- Holds the upper end of a shoulder strap on a backpack machine's frame.
- The frame's plate is PP, 4 mm thick, with a slot 44 mm long and 5 mm wide. The slot's corners are rounded to 0.8 mm; its edges are square. The strap, 38 x 1.5 mm webbing, ends in a sewn loop that comes through this slot from the wearer's side; the part goes into the loop on the far side.
- Strap pull: 200 N, square to the plate, when the wearer jumps down with the machine on.
- It must stay in place when the strap hangs slack, and go in by hand pressure, without tools.
- Free height across the slot on the far side: 26 mm, centred on the slot.
- Outdoors, -10 to 40 °C, rain.
- Two per machine: 60,000 a year.

A bar wider than the slot does the holding. It is 11 mm wide over a 5 mm slot, so 3 mm lies over each edge. With the edges of both rounded, as below, their flats overlap by 1 mm on each side. Across 38 mm of webbing, 200 N on 2 x 1 x 38 mm is 2.6 MPa, still little for PP.

The bar is 4 mm thick, with its outer edges rounded to 2.5 mm so that the webbing bends gently there. Its two long edges next to the plate are rounded to 1 mm, because the webbing turns round them under full pull: square ones, with the mould's flash on them, could chafe it through. Between the roundings 0.6 mm of straight side is left for the parting line. The webbing turns round the slot's long edges on the far side too, and these are square, so I ask the frame's designer to round them to 1 mm. The bar stands 1.5 mm off the plate, which leaves room for the strap under it.

A tab at each end enters the slot by 3.6 mm, and so does not come through the 4 mm plate. Each tab measures 2.3 x 4.7 mm, with 43.6 mm over the pair, so the tabs themselves have play in the slot. Between them 39 mm is free for the 38 mm webbing. Their ends are chamfered 0.4 mm to guide them into the slot.

Ribs keep the anchor there when the strap is slack. A plain press fit of 0.08 mm can't be relied on: the moulded slot and the tabs can each stray by 0.1 mm or more, so some anchors would drop out and others would be too tight for the hand. Each tab therefore has a pointed rib, 0.3 mm high, down the middle of both its short sides, which face the slot's long edges, fading out at the tip. At 5.3 mm over the ribs, they bite into the softer PP even when both parts stray by 0.1 mm. At the tight end each rib sinks in 0.25 mm, and is 0.5 mm wide there, over some 1.6 mm of the slot's wall, past its rounded edge. With 70 MPa to dent PP and a friction of 0.3, the four take 4 x 0.5 x 1.6 x 70 x 0.3 = 67 N, a firm push with the thumbs. If the slot's edges stayed square, the ribs would bite over 2.6 mm and take 109 N, too hard for the thumbs, so the press needs that rounding as much as the webbing does. At the loose end they sink in 0.05 mm, and the same sum gives 13 N, plenty for an anchor of 3 g.

I mould it in PA6-GF30, in a plain two-plate mould. It parts along the bar's straight sides, and the bar's draft runs both ways from there.

CAD program (OpenSCAD, mm):

```openscad
// Strap anchor. It slips into the loop at a strap's end, and lies across the frame's slot; its tabs keep it there.

$fn = 96;

SIDES = [1, -1];
STRAP_T = 1.5;
STRAP_SLOT = [44, 5];
ANCHOR_W = 11;
ANCHOR_T = 4;
ANCHOR_TAB = 2.3;
PARTING = STRAP_T + 1.25;  // height of the mould's parting line
RIB_H = 0.3;

// over the tabs, which have play in the slot
length = STRAP_SLOT[0] - 0.4;
width = STRAP_SLOT[1] - 0.3;

eps = 0.01;

// Arc of radius r that rounds the convex corner p between its neighbours a and b, counterclockwise
function fillet(a, p, b, r, steps = 24) =
    let (
        u = (a - p) / norm(a - p),
        v = (b - p) / norm(b - p),
        m = (u + v) / norm(u + v),
        half = acos(u * m),
        centre = p + m * r / sin(half),
        middle = atan2(-m[1], -m[0])
    )
    [for (i = [0:steps])
        let (angle = middle + (90 - half) * (2 * i / steps - 1))
        centre + r * [cos(angle), sin(angle)]];

// Extrudes a section in y and z along x, both ways from the middle
module along_x(l) {
    rotate([90, 0, 90])
        linear_extrude(height = l, center = true)
            children();
}

// The bar's section, drafted both ways from the parting line, and rounded where the webbing turns
module bar() {
    points = [
        [ANCHOR_W / 2 - 0.05, STRAP_T],
        [ANCHOR_W / 2, PARTING],
        [ANCHOR_W / 2 - 0.1, STRAP_T + ANCHOR_T],
        [-ANCHOR_W / 2 + 0.1, STRAP_T + ANCHOR_T],
        [-ANCHOR_W / 2, PARTING],
        [-ANCHOR_W / 2 + 0.05, STRAP_T],
    ];
    radii = [1, 0, 2.5, 2.5, 0, 1];
    n = len(points);

    along_x(length + 2)
        polygon([for (i = [0:n - 1])
            each radii[i] > 0
                ? fillet(points[(i + n - 1) % n], points[i], points[(i + 1) % n], radii[i])
                : [points[i]]]);
}

// Rounded ends, drafted both ways from the parting line
module ends() {
    r = 5;
    h = 9 - PARTING;

    hull()
        for (s = SIDES, t = SIDES, down = [0, 1])
            translate([s * ((STRAP_SLOT[0] + 0.7) / 2 - r), t * ((ANCHOR_W + 2) / 2 - r), PARTING])
                mirror([0, 0, down])
                    cylinder(h = h, r1 = r, r2 = r - h * tan(3));
}

module tabs() {
    r = 0.8;
    chamfer = 0.4;

    for (side = SIDES)
        translate([side * (length - ANCHOR_TAB) / 2, 0, -3.6])
            hull()
                for (s = SIDES, t = SIDES)
                    translate([s * (ANCHOR_TAB / 2 - r), t * (width / 2 - r), 0]) {
                        cylinder(h = chamfer, r1 = r - chamfer, r2 = r);
                        translate([0, 0, chamfer])
                            cylinder(h = 3.6 + STRAP_T - chamfer + eps, r = r);
                    }
}

// Pointed ribs down the tabs' short sides bite into the slot's long edges; they fade out at the tip
module fade() {
    along_x(length)
        polygon([[3, 3], [3, -1.8], [2.2, -3.2], [-2.2, -3.2], [-3, -1.8], [-3, 3]]);
}

module ribs() {
    intersection() {
        for (s = SIDES, t = SIDES)
            translate([s * (length - ANCHOR_TAB) / 2, t * (width / 2 + RIB_H - 0.5), -3.6])
                cylinder(h = 3.6 + STRAP_T + eps, d = 1, $fn = 4);
        fade();
    }
}

module anchor() {
    intersection() {
        bar();
        ends();
    }
    tabs();
    ribs();
}

anchor();
```
